- Rod that carries an air piston's pull to a valve plate.
- Datum: the piston's outer face, z = 0; the plate is towards +z. Positions are for the shut valve; the rod then moves 9 mm towards −z.
- Piston: bore 8, z = 0 to 5.5, pushes towards −z with up to 1,176 N. An 8 × 1.5 O-ring seals it to the rod; a DIN 471 circlip for 8 mm holds it at z = 5.5.
- Guide bushes: bore 8.02, from z = 12.5 to 30. A fixed 8 × 1.5 O-ring at z = 9.7.
- Plate hub: end at z = 45.7, M6 thread 11.5 deep, tightened by turning the rod or hub.
- Snap ring DIN 7993 A8, centred at z = 43.5.
- Cover: outer face at z = −22.5, with a 6 mm hole in which the open valve's rod should show.
- Dry air, millions of strokes; 5,000 yearly.

Starting from hexagon bar gives the piston's shoulder and the spanner grip in one piece. Stainless 303 turns well and does not rust in the seals.

The collar stays 11 mm across flats and 4 mm high. At 1,176 N the piston bears on it with about 25 MPa. The shaft is ground to 7.98 mm, which leaves 0.04 mm in the bushes. Grooves of 7.6 mm at z = 0 and 5.5 let the wheel run out; the second also takes the circlip. Neither reaches the fixed O-ring or the bushes during the stroke.

The M6 stud is 10 mm long with a 4.6 mm relief at its root, so the shoulder seats on the hub. That relief is the weakest section, at 71 MPa plus its tightening. A round-bottomed groove holds the snap ring.

The 5 mm tail ends at z = −13. When open it lies 0.5 mm inside the cover's face, visible but protected.

The model, in CadQuery:

```python
"""Stem."""

import cadquery as cq

COVER_H, CYL_H, BODY_H = 13, 26.5, 47
BREAK = 0.3  # on turned edges
LEAD_L, LEAD_W = 1.5, 0.5  # taper at the tail's end
MOUTH = -22
TOP = MOUTH + BODY_H
SEAT = TOP - 3
BORE_L = 16.5
RECESS_H = 2
BONNET_T = RECESS_H + 0.2  # a ring between cylinder and valve body stands 0.2 proud of its recess
HUB_L = 15.5
STEM_D = 8
STUD_D = 6
STUD_L = 10
RELIEF_D = 4.6
RELIEF_L = 2
SHAFT_D = STEM_D - 0.02
COLLAR_AF, COLLAR_H, TAIL_D, TAIL_L = 11, 4, 5, 9
CLIP_GROOVE_D = 7.6
CLIP_GROOVE_W = 0.9
SNAP_GROOVE_D = 7.2
SNAP_GROOVE_R = 0.5
SNAP_EDGE = 2.2
PISTON_T = 5.5
PISTON_GAP = 1.5
Z_BONNET = COVER_H + CYL_H - RECESS_H
Z_PORT = Z_BONNET + BONNET_T - MOUTH
Z_SEAT = Z_PORT + SEAT
Z_PISTON = COVER_H + BORE_L - PISTON_GAP - PISTON_T
SHAFT_L = Z_SEAT - HUB_L - Z_PISTON
STUD = [(RELIEF_D / 2, SHAFT_L + STUD_L), (STUD_D / 2, SHAFT_L + STUD_L - (STUD_D - RELIEF_D) / 2), (STUD_D / 2, SHAFT_L)]
SHAFT = [(SHAFT_D / 2 - BREAK, SHAFT_L), (SHAFT_D / 2, SHAFT_L - 3 * BREAK), (SHAFT_D / 2, 0)]
TAIL = [(TAIL_D / 2 - LEAD_W, -COLLAR_H - TAIL_L), (TAIL_D / 2, LEAD_L - COLLAR_H - TAIL_L), (TAIL_D / 2, -COLLAR_H)]


def turned(contour):
    """The solid between a contour and the z axis."""
    points = [(0, contour[0][1]), *contour, (0, contour[-1][1])]
    return cq.Workplane("XZ").polyline(points).close().revolve(360, (0, 0, 0), (0, 1, 0))


def tube(outer, inner, length, z):
    return cq.Workplane("XY", origin=(0, 0, z)).circle(outer / 2).circle(inner / 2).extrude(length)


snap_groove = (
    cq.Workplane("XZ")
    .moveTo(SNAP_GROOVE_D / 2 + SNAP_GROOVE_R, SHAFT_L - SNAP_EDGE)
    .circle(SNAP_GROOVE_R)
    .revolve(360, (0, 0, 0), (0, 1, 0))
)

stem = (
    cq.Workplane("XY")  # the collar takes the piston's thrust, and a socket when the stem is screwed in
    .polygon(6, COLLAR_AF, circumscribed=True)
    .extrude(-COLLAR_H)
    .rotate((0, 0, 0), (0, 0, 1), 30)
    .union(turned(STUD + SHAFT))
    .union(turned(TAIL))
    .cut(tube(STEM_D, RELIEF_D, RELIEF_L, SHAFT_L))
)
for z in (PISTON_T, 0):  # for the circlip, and as the grinding wheel's run-out
    stem = stem.cut(tube(STEM_D, CLIP_GROOVE_D, CLIP_GROOVE_W, z))

result = stem.cut(snap_groove)
```
